We need the bearing block for a swinging wheel arm on a small indoor robot. It hangs under a 5 mm steel pan, just at the pan's rear-facing edge.

Datum: the arm's middle plane (x), the pan's edge (y, positive away from the pan) and the pan's underside (z).

- Arm: 29 wide over its bush flanges, with a nose of radius 9 round the pivot. It swings 5° down and 2° up on a 6 mm pin at y 12, z −1.9.
- Pan: clearance holes for M4 at x ±10, y −11. At x 18.5 outboard, y −4.5 an M3 stud sticks 1 mm out of its underside, on the left side only. From 31.2 inboard of the middle plane the pan reaches on to y 4.5, with a radius of 1 in the inside corner.
- Circuit-board post: M3 stud, 6 long, at y 4, z +5 and 25.5 inboard of the middle plane.
- Floor cover: 12.5 below the pan.

The tyre pulls with up to 43 N fore and aft, 28.5 outboard of the middle plane. The wheel must track straight without adjustment. Left and right arms both need one: 6,000 a year.

The wheel has to track straight with no setting, so the fork locates itself. Its lugs rise 5 mm above the foot, and that step butts squarely on the pan's edge. Two M4 threads in the 10 mm thick foot only clamp it.

With a sharp corner the inner lug wouldn't seat: the radius in the pan's inside corner would hold it 0.4 off the edge, which turns the fork by about 0.4°. So each outer side has an upright groove of radius 1.5, centred on the step's corner at x ±31, y 0. The pan's radius lies wholly within it, and it runs the full height, so it can be pressed.

The slot is 29.7 wide, 0.7 more than the arm, and rounded at its open end. The arm is lowered in from above. Each lug is 16 wide, so the pin is well supported against the twist from the offset tyre. A bridge 16 deep joins the lugs.

I press it from steel powder and sinter it. All outer walls run in the pressing direction, and so does the relief hole for the stud. The cross bore can't be pressed, so both lugs are reamed in line afterwards, and the threads are tapped in the same jig.

One piece serves both sides: the M3 post thread is repeated at x +25.5 and −25.5, and the spare one stays empty. The underside lies 10 below the pan, 2.5 clear of the cover.

The model, in build123d:

```python
"""Pivot fork. x = 0 is the arm's middle plane; y and z run from the wheel's axle and the ground, so the pan's edge lies at y = -108 and its underside at z = 25."""

from math import cos, radians, sin, tan
from build123d import *

WHEEL_D = 90
AXLE_Z = WHEEL_D / 2
FLOOR_Z = 30
FLOOR_T = 5
FLOOR_UNDER = FLOOR_Z - FLOOR_T
SIDE_Y = ((-176, -108), (54, 99))
ARM_X = 72
ARM_TILT = 8
PIVOT_AT = (92, -35)  # 96 ahead of the axle and 23 above the ground: so low that the tyre's pull hardly jacks the body
CASE_Z = 13
LID_Z = -14
PIVOT_D = 6
PIVOT_Y = -PIVOT_AT[0] * cos(radians(ARM_TILT)) + PIVOT_AT[1] * sin(radians(ARM_TILT))
PIVOT_Z = AXLE_Z + PIVOT_AT[0] * sin(radians(ARM_TILT)) + PIVOT_AT[1] * cos(radians(ARM_TILT))
FORK_MIDDLE, FORK_W, FORK_LUGS = ARM_X + (CASE_Z + LID_Z) / 2, CASE_Z - LID_Z + 2.7, (40.5, 102.5)  # each arm's fork; FORK_LUGS: x of its lugs' far faces
PIVOT_FORK_Y, PIVOT_FORK_Z, FORK_SCREWS = (-126, -88), 15, [(10, -119), (-10, -119)]  # its foot is screwed under the pan; its lugs butt on the pan's edge, which sets the toe
POWER_POSTS = [(s * 46, y) for y in (-33, -104) for s in (1, -1)]
MAIN_POSTS = [(-74, -142), (90, -112.5)]
TAP_DRILL = {2: 1.6, 3: 2.5, 4: 3.3}
CUT = Mode.SUBTRACT


def slope(angle):
    return tan(radians(angle))


def block(x0, x1, y0, y1, z0, z1):
    return Solid.make_box(abs(x1 - x0), abs(y1 - y0), abs(z1 - z0), Plane((min(x0, x1), min(y0, y1), min(z0, z1))))


def peg(at, d, z0, z1, draft=0.0):
    """A round boss or hole that is d across at z0 and narrows by its draft toward z1."""
    plane, high = Plane((*at, z0), x_dir=(1, 0, 0), z_dir=(0, 0, z1 - z0)), abs(z1 - z0)
    return Solid.make_cone(d / 2, d / 2 - high * slope(draft), high, plane) if draft else Solid.make_cylinder(d / 2, high, plane)


def pad(x0, x1, y0, y1, r, z):
    """A rectangle with round corners, level at height z."""
    with BuildSketch(Plane.XY.offset(z)) as outline:
        with Locations(((x0 + x1) / 2, (y0 + y1) / 2)):
            RectangleRounded(abs(x1 - x0), abs(y1 - y0), r)
    return outline.sketch


FORK_POSTS = [(s * (FORK_MIDDLE - POWER_POSTS[2][0]), POWER_POSTS[2][1]) for s in (1, -1)]  # the power board's front standoff stands on the inner lug; one fork serves both sides
FORK_RELIEF, FORK_RELIEF_D, FORK_POST_TAP = (MAIN_POSTS[1][0] - FORK_MIDDLE, MAIN_POSTS[1][1]), 4.5, 8  # room for the stud of the main board's standoff
FORK_GROOVE_R = 1.5  # a groove at each outer corner of the step clears the radius in the pan's inside corner


def fork_outline():
    (toe, heel), half = PIVOT_FORK_Y, FORK_LUGS[1] - FORK_MIDDLE
    with BuildSketch() as outline:
        add(pad(-half, half, toe, heel, 2, 0))
        add(pad(-FORK_W / 2, FORK_W / 2, SIDE_Y[0][1] - 2, heel + 10, 2, 0), mode=CUT)
        fillet([v for v in outline.vertices() if abs(abs(v.X) - FORK_W / 2) < 0.01 and v.Y > heel - 1], 1)  # rounds the slot's open end
        with Locations([(s * half, SIDE_Y[0][1]) for s in (1, -1)]):
            Circle(FORK_GROOVE_R, mode=CUT)
    return outline.sketch.face()


def fork_compact():
    """The fork as it is pressed and sintered."""
    with BuildPart() as fork:
        extrude(Pos(0, 0, PIVOT_FORK_Z) * fork_outline(), amount=FLOOR_Z - PIVOT_FORK_Z, dir=(0, 0, 1))
        add(block(-50, 50, PIVOT_FORK_Y[0] - 1, SIDE_Y[0][1], FLOOR_UNDER, FLOOR_Z), mode=CUT)
        add(peg(FORK_RELIEF, FORK_RELIEF_D, PIVOT_FORK_Z, FLOOR_UNDER), mode=CUT)
    return fork.part


with BuildPart() as fork:
    add(fork_compact())
    add(Solid.make_cylinder(PIVOT_D / 2, 100, Plane((-50, PIVOT_Y, PIVOT_Z), z_dir=(1, 0, 0))), mode=CUT)  # both lugs are reamed in line
    add([peg(at, 4, PIVOT_FORK_Z, FLOOR_UNDER) for at in FORK_SCREWS], mode=CUT)
    add([peg(at, 3, FLOOR_Z, FLOOR_Z - FORK_POST_TAP) for at in FORK_POSTS] + [peg(at, TAP_DRILL[3], FLOOR_Z, PIVOT_FORK_Z) for at in FORK_POSTS], mode=CUT)

result = fork.part
```
